Four identical arms carry the rotors of a 57 g folding quadcopter; 400,000 are needed a year. Measure from the hinge axis, outward and up.

- Hinge: 1.5 mm steel pin, between cheeks 9.25 mm apart. The arm folds up by 90 degrees.
- Motor: can 7 mm across and 16 mm long, upright, 44.3 mm out, its foot 16.2 mm below the axis. It lifts 0.3 N. It must be replaceable, and its two 0.6 mm leads run to the body without being pinched in folding.
- Below, a guard with a spherical top of 47.2 mm radius, centred 34 mm out and 27 mm up, is held by a 1.4 mm screw 36.6 mm out and two 1.4 mm pegs 4.3 mm out, 2.75 mm either side.
- A sprung plunger, 2.3 x 3.9 x 9 mm, stands upright 2.6 mm out, with 1.9 mm of stroke. It loads the arm with 50 N mm.
- Folded, the arm stops on an upright face of the body 3.4 mm out.
- Open, the knuckle's two sides stop on the body about 6 mm below the axis and 1 mm inward, on a face of 48.5 mm radius about the centre of the guard's sphere.
- The craft falls 1 m onto hard floors.

Falls decide the material: PA6 gives and recovers, and it runs well on a steel pin. At 400,000 a year it is injection moulded.

The knuckle is 8.8 mm wide with a 5.8 mm radius, which leaves about 0.2 mm to each cheek, and its bore is 1.7 mm so that it turns freely. A bridge round the pin joins its two sides and holds the plunger's pocket. Behind the bridge it is open, so the leads rise close to the axis and folding draws only about 4 mm of them, out of the 8 mm of slack that the body must hold.

From there a narrow spine, hollow below, runs out to the motor. The hollow is the wire channel, and the guard closes it. The underside follows the guard's sphere, so the two stiffen each other.

The motor's cup is 10.9 mm across at its top. Five ribs, 6.8 mm across their tips, crush on the 7 mm can, and steps under three of them set its height. No glue is needed, so the motor can be pushed out again. A shoulder beside the knuckle meets the body when folded.

CAD program (CadQuery, mm):

```python
"""Arm, drawn outward along +x from the craft's centre line, with z up. The hinge axis, the brief's datum, lies at x = 25, z = 21.5."""

import math
import cadquery as cq

MOTOR_PITCH = 98
ROTOR_X = MOTOR_PITCH / math.sqrt(2)
HINGE_X, HINGE_Z = 25, 21.5
DRAFT = 1
RIB_DRAFT = 0.6
BALL_R, BALL_X = 48.5, 59
BALL = cq.Vector(BALL_X, 0, BALL_R)
GUARD_WALL = 1.3
SEAT_R = BALL_R - GUARD_WALL
ROOT_ANGLE = 42.7
PEG_X = 29.3
PEG_Y = 2.75
PEG_HOLE = 1.3
PEG_TOP = 15.4
GUARD_SCREW_X = 61.6
KNUCKLE_R, KNUCKLE_W, CHEEK_T, ARM_BLEND = 5.8, 8.8, 1.05, 0.5
PIN_BORE, PIN_BOSS_R = 1.7, 1.85
LEAD_WAY_END, BACK_POST_D = 3, 3.9  # a way for the leads on each side of the post behind the plunger runs this far beyond the hinge
STOP_END = 32.7  # of the shoulder that stops the folded arm
ROOT_Z = 9
SPINE = [(34.6, 14.3), (39.4, 10.6), (45, 8.2), (53, 6.2), (59, 5.8), (65.3, 6.25)]
SPINE_R, SPINE_TOP_W, SPINE_FOOT_W = 42.7, 4.2, 7.6
CHANNEL_R, CHANNEL_TOP_W, CHANNEL_FOOT_W = 43.8, 2.8, 5.4
CUP_D, CUP_TOP, CUP_BORE = 10.9, 16, 9
CUP_RIBS, CUP_RIB_W, CUP_GRIP_D, CUP_SEAT_D = 5, 0.9, 6.8, 5.4  # the ribs' round tips crush on the 7 mm can
BOSS_D, ARM_BOSS_TOP = 3.2, 6.5
PLUNGER_D, PLUNGER_W, PLUNGER_L, PLUNGER_OFFSET = 2.3, 3.9, 9, 2.6  # the nose is a half cylinder, and bears on a line
NOSE_OPEN = 5.7
PLUNGER_PLAY, PLUNGER_ROOM, POCKET_FLOOR = 0.15, 1.9, 0.7
PLUNGER_X = HINGE_X + PLUNGER_OFFSET
PLUNGER_Z = HINGE_Z + NOSE_OPEN + PLUNGER_D / 2 - PLUNGER_L
POCKET_Z = PLUNGER_Z - PLUNGER_ROOM
SEAM_Z = 27
SCREW_L = 4
PILOT_D = 1.1
LOBE_END = 28.4
MOTOR_L = 16
MOTOR_TOP = 21.3


def tan(degrees):
    return math.tan(math.radians(degrees))


def polar(radius, degrees, centre=(0, 0)):
    return (centre[0] + radius * math.cos(math.radians(degrees)), centre[1] + radius * math.sin(math.radians(degrees)))


def on_ball(degrees, radius):
    """The point (x, z) so many degrees outward from the lowest point of the guard's ball."""
    return polar(radius, degrees - 90, (BALL.x, BALL.z))


def ball(radius, centre=BALL):
    return cq.Workplane(cq.Plane(origin=centre, xDir=(0, 0, -1), normal=(0, -1, 0))).sphere(radius)


def side_prism(points, width):
    """An outline (x, z), as wide as this about y = 0."""
    return cq.Workplane("XZ", origin=(0, width / 2, 0)).polyline(points).close().extrude(width)


def drafted_box(x0, x1, y0, y1, z0, z1, draft=RIB_DRAFT):
    """A block that has these sizes at z0 and narrows toward z1; it widens if the draft is negative."""
    lean = 2 * abs(z1 - z0) * tan(draft)
    length, width = abs(x1 - x0), abs(y1 - y0)
    return (
        cq.Workplane("XY", origin=((x0 + x1) / 2, (y0 + y1) / 2, z0))
        .rect(length, width)
        .workplane(offset=z1 - z0)
        .rect(length - lean, width - lean)
        .loft(ruled=True)
    )


def cone(x, y, z, r0, r1, height):
    """An upright cone from radius r0 at its foot to r1 at its top."""
    return cq.Workplane(obj=cq.Solid.makeCone(r0, r1, height, cq.Vector(x, y, z)))


def post(x, y, d, z0, z1, draft=RIB_DRAFT):
    """A round post that is d across at its top and wider at its foot."""
    return cone(x, y, z0, d / 2 + (z1 - z0) * tan(draft), d / 2, z1 - z0)


def pilot(x, y, mouth, depth, d=PILOT_D):
    """A cored hole with a lead-in and draft, d across at half its depth; it goes down from its mouth, or up if the depth is negative."""
    way, lean = math.copysign(1, depth), abs(depth) / 2 * tan(RIB_DRAFT)
    return (
        cq.Workplane("XZ", origin=(x, y, mouth))
        .polyline([(0, way * 2), (d / 2 + 0.2, way * 2), (d / 2 + 0.2, 0), (d / 2 + lean, -way * 0.3), (d / 2 - lean, -depth), (0, -depth)])
        .close()
        .revolve(360, (0, 0, 0), (0, 1, 0))
    )


def sector(first, last, width):
    """A wedge of the guard's ball between two angles from its lowest point."""
    return side_prism([(BALL.x, BALL.z), on_ball(first, 2 * BALL_R), on_ball(last, 2 * BALL_R)], width)


def ball_ring(half_section, first, last, bowed=False):
    """A section of three (radius, half width) points a side, straight or bowed between them, turned about the ball's cross axis between two angles."""
    out_x, out_z = polar(1, first - 90)
    near, far = half_section, [(r, -y) for r, y in half_section]
    section = cq.Workplane(cq.Plane(origin=BALL, xDir=(out_x, 0, out_z), normal=(-out_z, 0, out_x)))
    if bowed:
        section = section.moveTo(*near[0]).threePointArc(near[1], near[2]).lineTo(*far[2]).threePointArc(far[1], far[0])
    else:
        section = section.polyline(near + far[::-1])
    return section.close().revolve(last - first, (0, 0, 0), (0, -1, 0))


def pin_bridge():
    """Joins the cheeks: round about the pin, where the leads bend over it, and a block round the plunger's pocket."""
    back, floor = PLUNGER_X - PLUNGER_D / 2 - POCKET_FLOOR, POCKET_Z - POCKET_FLOOR
    low, high, front = HINGE_Z - PIN_BOSS_R, HINGE_Z + PIN_BOSS_R, HINGE_X + 2 * KNUCKLE_R
    return (
        cq.Workplane("XZ", origin=(0, KNUCKLE_W, 0))
        .moveTo(HINGE_X, high)
        .threePointArc((HINGE_X - PIN_BOSS_R, HINGE_Z), (HINGE_X, low))
        .lineTo(back - 0.05, low)
        .lineTo(back, floor)
        .lineTo(front, floor)
        .lineTo(front, high)
        .close()
        .extrude(2 * KNUCKLE_W)
        .edges(cq.selectors.NearestToPointSelector((back, 0, floor)))
        .fillet(POCKET_FLOOR)
    )


def knuckle_well():
    """Cored from above: open behind the pin, with a way for the leads on each side of the post that backs the plunger."""
    inside, top = KNUCKLE_W / 2 - CHEEK_T + 0.05 - (HINGE_Z - ROOT_Z) * tan(RIB_DRAFT), HINGE_Z + KNUCKLE_R + 1
    return (
        drafted_box(HINGE_X - 10, HINGE_X + LEAD_WAY_END, -inside, inside, HINGE_Z, top, -RIB_DRAFT)
        .cut(pin_bridge())
        .cut(post(HINGE_X + 0.4, 0, BACK_POST_D, HINGE_Z - 1, top + 1))
    )


def arm_hollows():
    """What is cored from below: the root, the wire channel and the foot of the cup."""
    inside = KNUCKLE_W / 2 - CHEEK_T
    hollows = (
        drafted_box(HINGE_X - 10, HINGE_X + KNUCKLE_R - 1.2, -inside - 0.05, inside + 0.05, ROOT_Z, HINGE_Z)
        .cut(pin_bridge())
        .union(ball_ring([(CHANNEL_R, CHANNEL_TOP_W / 2), (SEAT_R, CHANNEL_FOOT_W / 2), (BALL_R, CHANNEL_FOOT_W / 2 + 0.4)], -42, 10))
    )
    for side in (1, -1):  # blocks that take the guard's pegs
        hollows = hollows.cut(drafted_box(PEG_X - 1.55, PEG_X + 1.3, side * (PEG_Y - 1.55), side * KNUCKLE_W, 8, HINGE_Z, -RIB_DRAFT))
    hollows = hollows.cut(cone(GUARD_SCREW_X, 0, -1, BOSS_D / 2 - 0.1, BOSS_D / 2, ARM_BOSS_TOP))

    foot = post(ROTOR_X, 0, CUP_BORE, -1, MOTOR_TOP - MOTOR_L)
    step = drafted_box(CUP_SEAT_D / 2, CUP_D, -CUP_RIB_W / 2, CUP_RIB_W / 2, -2, CUP_TOP, -RIB_DRAFT)
    for i in (-1, 0, 1):  # three ribs step in under the motor
        foot = foot.cut(step.rotate((0, 0, 0), (0, 0, 1), i * 360 / CUP_RIBS).translate((ROTOR_X, 0, 0)))
    return hollows.union(foot)


def cup_rib():
    """One of the ribs that grip the can, with a round tip and a lead-in."""
    r = CUP_RIB_W / 2
    return (
        cq.Workplane("XY", origin=(CUP_GRIP_D / 2 + r, 0, 0))
        .circle(r)
        .extrude(CUP_TOP + 2)
        .union(drafted_box(CUP_GRIP_D / 2 + r - 0.1, CUP_D, -r - 0.2, r + 0.2, 0, CUP_TOP + 2))
        .cut(cone(0, 0, CUP_TOP - 0.8, CUP_GRIP_D / 2 - 0.1, CUP_GRIP_D / 2 + 1.4, 3))
    )


def peg_holes():
    return (
        cq.Workplane("XY", origin=(0, 0, PEG_TOP + 0.4))
        .pushPoints([(PEG_X, PEG_Y), (PEG_X, -PEG_Y)])
        .circle(PEG_HOLE / 2)
        .extrude(-8)
    )


def make_arm():
    front = HINGE_X + KNUCKLE_R
    # Folded, this shoulder meets the body's upright face square on, so that it doesn't lift the body's top shell.
    land = [(x, HINGE_Z + HINGE_X - LOBE_END + (x - HINGE_X + HINGE_Z - SEAM_Z) * tan(DRAFT)) for x in (front + 0.45, STOP_END)]
    spine = (
        cq.Workplane("XZ")
        .moveTo(*land[1])
        .spline(SPINE, includeCurrent=True)
        .lineTo(SPINE[-1][0], -1)
        .lineTo(front - 0.8, -1)
        .lineTo(front - 0.8, HINGE_Z)
        .lineTo(front - 0.02, HINGE_Z)
        .lineTo(front + 0.05, land[0][1] + 0.4)
        .lineTo(*land[0])
        .close()
        .extrude(SPINE_FOOT_W)
        .mirror("XZ", union=True)
        .intersect(ball_ring([(SPINE_R - 4.5, SPINE_TOP_W / 2 - 0.3), (SPINE_R - 0.3, SPINE_TOP_W / 2 + 0.15), (SEAT_R + 0.2, SPINE_FOOT_W / 2 + 0.1)], -52, 12, bowed=True))
    )
    spine = spine.faces("%EXTRUSION").edges("%BSPLINE").filter(lambda e: abs(e.Center().y) > 1).fillet(ARM_BLEND)

    bore = cone(ROTOR_X, 0, MOTOR_TOP - MOTOR_L, CUP_BORE / 2 - 0.1, CUP_BORE / 2 + 0.05, CUP_TOP + 1 - MOTOR_TOP + MOTOR_L)
    rib = cup_rib()
    for i in range(CUP_RIBS):
        bore = bore.cut(rib.rotate((0, 0, 0), (0, 0, 1), i * 360 / CUP_RIBS).translate((ROTOR_X, 0, 0)))

    # the arm lies on the guard; behind the guard's root its cheeks reach the outer ball
    seat = ball(BALL_R).intersect(sector(-ROOT_ANGLE - 0.1, -80, 2 * KNUCKLE_W)).union(ball(SEAT_R))

    # knuckle and root
    chin, nape = (polar(KNUCKLE_R, angle, (HINGE_X, HINGE_Z)) for angle in (-22, 200))
    knuckle = (
        cq.Workplane("XZ", origin=(0, KNUCKLE_W / 2, 0))
        .moveTo(*chin)
        .threePointArc((HINGE_X, HINGE_Z + KNUCKLE_R), nape)
        .lineTo(HINGE_X - 3, 8)
        .lineTo(front + 0.3, 8)
        .close()
        .extrude(KNUCKLE_W)
        .faces("|Y")
        .edges()
        .fillet(ARM_BLEND)
    )
    cup = post(ROTOR_X, 0, CUP_D, -1, CUP_TOP, DRAFT).faces(">Z").edges().fillet(ARM_BLEND / 2)
    x, y = (PLUNGER_D + PLUNGER_PLAY) / 2, (PLUNGER_W + PLUNGER_PLAY) / 2  # the pocket of the plunger and its spring
    pocket = drafted_box(PLUNGER_X - x, PLUNGER_X + x, -y, y, POCKET_Z, HINGE_Z + KNUCKLE_R + 1, -RIB_DRAFT)
    return (
        knuckle.union(spine)
        .union(cup)
        .union(post(GUARD_SCREW_X, 0, BOSS_D, 3, ARM_BOSS_TOP))
        .intersect(seat)
        .cut(arm_hollows())
        .cut(bore)
        .cut(peg_holes())
        .cut(knuckle_well())
        .cut(pilot(GUARD_SCREW_X, 0, GUARD_WALL + 0.1, -SCREW_L))
        .cut(pocket)
        .cut(pin_bore())
    )


def pin_bore():
    r, y = PIN_BORE / 2, KNUCKLE_W / 2 - 0.3
    return (
        cq.Workplane("XY", origin=(HINGE_X, 0, HINGE_Z))
        .polyline([(0, -y - 0.5), (r + 0.5, -y - 0.5), (r, -y), (r, y), (r + 0.5, y + 0.5), (0, y + 0.5)])  # lead-in at both ends
        .close()
        .revolve(360, (0, 0, 0), (0, 1, 0))
    )


result = make_arm()
```
